Design the cover for the back of the thumb on a powered glove. Take its seam with the glove body as zero and measure along the thumb toward the tip. The thumb's knuckle lies at 3 mm and bends by 50 degrees. The mouth of the thumb cap, 24 mm across outside, is at 30 mm and is sewn to this piece. An actuator strip 17 mm wide runs along the middle and is stitched down before the piece is rounded to the thumb, on a flat-bed machine. The stitches hold it at two stiff pads, each 7 mm long, with their middles at 10.8 and 27.2 mm; the pleated links between pads can stretch. The joint's axis is 12 mm under that strip. The palm side of the thumb must stay bare to feel objects. 30,000 a year, for indoor use against skin.

The strip has to be sewn on flat, so this is a plain rectangle, 25.5 by 30 mm, die-cut from 1.5 mm laminate and rolled to the thumb afterwards. Rolled to the cap's 12 mm outside radius, it covers 130 degrees. That leaves a chord of 2 × 12 × sin 65° = 21.8 mm, enough for the 17 mm strip with cloth on both sides, and keeps the palm side open. Its length simply spans body seam to cap. Bending the knuckle by 50 degrees lengthens the back by 0.87 × 12 = 10.5 mm, a third of this piece if nothing else gives. The cloth under the strip's two pads can't stretch, though, which leaves 30 − 7 − 6.3 = 16.7 mm free along the middle, and that has to stretch by 10.5 / 16.7 = 63%. The laminate therefore has to be a stretching one, and its pull on the thumb needs a wearing test.

The model, in build123d:

```python
"""Thumb back, drawn rolled: y = 0 is the seam with the glove body, and y runs toward the tip.

The roll starts at the long edge on x = 0 and curls up round the line x = 0, z = 12, so the outside faces down
and the middle of the strip lies 65 degrees round from that edge.
"""

import math
from collections import namedtuple
from build123d import *

LAMINATE_T = 1.5
CAP_R = 10.4
CAP_L = 38
SHORT_CAP_L = 32
BAND_L = 23
BACK_ARC = 130  # degrees of the finger that its back covers
THUMB_EDGE = (38, 14)
THUMB_SPREAD = 27
Digit = namedtuple("Digit", "root spread clips tip radius joints")
LONG_JOINTS = (("knuckle", 43, 70), ("middle joint", 91, 90), ("end joint", 123, 50))
DIGITS = {
    "index": Digit((22.5, 32), 8, 6, 148, CAP_R, LONG_JOINTS),
    "middle": Digit((4.5, 42), -3.5, 6, 148, CAP_R, LONG_JOINTS),
    "ring": Digit((-14.5, 35), -5, 6, 148, CAP_R, LONG_JOINTS),
    "little": Digit((-42, 32), -5, 4, 117, 9.6, (("knuckle", 41, 70), ("middle joint", 74, 90), ("end joint", 92, 50))),
    "thumb": Digit(THUMB_EDGE, THUMB_SPREAD, 4, 117, 12, (("knuckle", 58, 50), ("end joint", 90, 50))),
}
FINGERS = ("index", "middle", "ring", "little")


def sin(degrees):
    return math.sin(math.radians(degrees))


def cos(degrees):
    return math.cos(math.radians(degrees))


def outline(corners):
    """A face through corners (x, y) or (x, y, radius)."""
    with BuildSketch(mode=Mode.PRIVATE) as sketch:
        with BuildLine():
            Polyline(*[c[:2] for c in corners], close=True)
        make_face()
        for x, y, radius in (c for c in corners if len(c) == 3):
            fillet(sketch.vertices().sort_by_distance((x, y, 0))[0], radius)
    face = sketch.face()
    return face if face.normal_at().Z > 0 else -face


Bend = namedtuple("Bend", "start way length angle radius")
Pattern = namedtuple("Pattern", "corners thickness wings holes", defaults=((), ()))


def wing(at, heading, t, *legs):
    """The bends of one flap, from the point at along heading: each leg is (flat run, angle, inside radius)."""
    way, reached, bends = Vector(cos(heading), sin(heading)), 0, []
    for run, angle, radius in legs:
        length = math.radians(abs(angle)) * (radius + t / 2)
        bends.append(Bend(Vector(*at) + way * (reached + run), way, length, angle, radius))
        reached += run + length
    return bends


def wrapped(bend, t, share=1.0):
    """The move that takes the flat blank, so far into the bend, to its wrapped place."""
    centre = bend.start + Vector(0, 0, t + bend.radius if bend.angle > 0 else -bend.radius)
    turn = Location((0, 0, 0), bend.way.cross(Vector(0, 0, 1)), bend.angle * share)
    return Pos(centre) * turn * Pos(-centre - bend.way * bend.length * share)


def beyond(bend, near, far, reach=400):
    side = bend.way.cross(Vector(0, 0, 1)) * reach
    a, b = bend.start + bend.way * near, bend.start + bend.way * far
    return Face(Wire.make_polygon([a - side, a + side, b + side, b - side]))


def back_start(name):
    return DIGITS[name].joints[0][1] - 3


def cap_length(name):
    return CAP_L if DIGITS[name].clips == 6 else SHORT_CAP_L


def band_start(name):
    return DIGITS[name].tip - cap_length(name) - (BAND_L if name in FINGERS else 0)


def round_finger(name, degrees):
    """One bend that rolls a blank, from x = 0, round a digit."""
    return wing((0, 0), 0, LAMINATE_T, (0, degrees, DIGITS[name].radius - LAMINATE_T))


def rolled_panel(name, degrees, length):
    bends = round_finger(name, degrees)
    return Pattern([(0, 0), (bends[0].length, 0), (bends[0].length, length), (0, length)], LAMINATE_T, (bends,))


def finger_back_pattern(name):
    return rolled_panel(name, BACK_ARC, band_start(name) - back_start(name))


pattern = finger_back_pattern("thumb")

t, blank = pattern.thickness, outline(pattern.corners)
for hole in pattern.holes:
    blank = (blank - outline(hole)).face()
up = Vector(0, 0, t)
with BuildPart(mode=Mode.PRIVATE) as piece:
    base = blank.cut(*[beyond(bends[0], 0, 400) for bends in pattern.wings]) if pattern.wings else blank
    if base.faces():
        extrude(base.faces(), t, dir=(0, 0, 1))
    for bends in pattern.wings:
        place = Location()
        for bend, following in zip(bends, [*bends[1:], None]):
            side, count, sections = bend.way.cross(Vector(0, 0, 1)), 8 * math.ceil(bend.length / 10), []
            for share in (k / count for k in range(count + 1)):
                middle = bend.start + bend.way * bend.length * share
                ends = blank.intersect(Edge.make_line(middle - side * 400, middle + side * 400)).vertices().sort_by(Axis(middle, side))
                a, b = Vector(ends[0]), Vector(ends[-1])
                sections.append(place * wrapped(bend, t, share) * Face(Wire.make_polygon([a, b, b + up, a + up])))
            for k in range(0, count, 8):
                loft(sections[k:k + 9])
            place *= wrapped(bend, t)
            for face in blank.cut(beyond(bend, -400, bend.length), *[beyond(following, 0, 400)] if following else []).faces():
                add(place * Solid.extrude(face, up))

result = piece.part
```
